We need the crossmember at the top of a load-carrying back frame, 20 a year. It joins two uprights of 6061 aluminium, each 40 mm deep fore and aft, whose inner faces are 250 mm apart, and must make one rigid frame with them.

Datum is the beam's centre. Two 22 mm arm tubes pass through it fore and aft at 80 mm left and right. Each is held by an upright 8 mm fitted bolt through beam and tube on the same centre. Each arm carries 175 N, 275 mm ahead of the beam's middle and 128 mm outboard of the arm's hole. Two M6 bolts for the shoulder straps also pass fore and aft, 114.5 mm left and right and 8 mm up, each inside a sleeve of 10.05 mm outside diameter and with an 18 mm washer against the beam's rear face. Each strap pulls up to 215 N forward. A flat panel lies against the front faces of beam and uprights. Used outdoors.

For a rigid frame I weld the beam to the uprights, so I take 6061-T6 like theirs; stronger 7075 does not weld well. Square tube 40 × 40 matches the uprights' depth and gives the panel a flush face, once the front welds are ground flush. The rear welds are ground flush too, since the strap bolts' washers end 1.5 mm from the seams and would sit on the beads. It is sawn to 250 mm, with square ends.

Each arm twists the beam with 175 × 0.275 = 48 N m. The arm bears on the front and rear walls, whose middles are 36 mm apart, so each wall takes 1.3 kN. With 4 mm walls that is about 15 MPa under the tube. The load also turns the arm in its holes with 175 × 0.128 = 22 N m. The fitted bolt passes this to the top and bottom walls, also 36 mm apart: 0.62 kN each, or about 19 MPa on 8 × 4 mm.

The arm holes are 22.25 mm, so a painted tube still slides in. The fitted bolts get 8.1 mm holes from top to bottom. The sleeve holes are 10 mm, for a press fit. About 19 mm of wall stays between an arm hole and its neighbouring sleeve hole. All are drilled and reamed in one jig, since the arms' spacing decides where their far ends come out. Only the sleeve holes are left under size there and reamed after welding: their edges are 5.5 mm from the welds, which would pull them out of round.

CAD program (CadQuery, mm):

```python
"""Shoulder beam."""

from math import cos, radians, sin
import cadquery as cq

FRAME_W, FRAME_D, FRAME_BAR = 290, 40, 20
BEAM_Z, BEAM_L, BEAM_WALL = 1600, FRAME_W - 2 * FRAME_BAR, 4   # behind the panel
STAY_X = 220
STAY_HIGH = 1185
CRUSH_D = 10
SUPPORT_BOLT = 8
TUBE_D = 22
SUPPORT_X = 80
STRAP_LEAN = 14
STRAP_TOP = 436

STRAP_BOLT = (STAY_X - STRAP_TOP * sin(radians(STRAP_LEAN)), STAY_HIGH + STRAP_TOP * cos(radians(STRAP_LEAN)))

front = cq.Workplane("XZ", origin=(0, -FRAME_D / 2, 0))
top = cq.Workplane("XY", origin=(0, 0, FRAME_D / 2))

result = (
    cq.Workplane("YZ", origin=(-BEAM_L / 2, 0, 0))
    .rect(FRAME_D, FRAME_D)
    .rect(FRAME_D - 2 * BEAM_WALL, FRAME_D - 2 * BEAM_WALL)
    .extrude(BEAM_L)
    .copyWorkplane(front)
    .pushPoints([(s * SUPPORT_X, 0) for s in (1, -1)])
    .hole(TUBE_D + 0.25, FRAME_D)
    .copyWorkplane(top)
    .pushPoints([(s * SUPPORT_X, 0) for s in (1, -1)])
    .hole(SUPPORT_BOLT + 0.1, FRAME_D)
    .copyWorkplane(front)
    .pushPoints([(s * STRAP_BOLT[0], STRAP_BOLT[1] - BEAM_Z) for s in (1, -1)])
    .hole(CRUSH_D, FRAME_D)
)
```
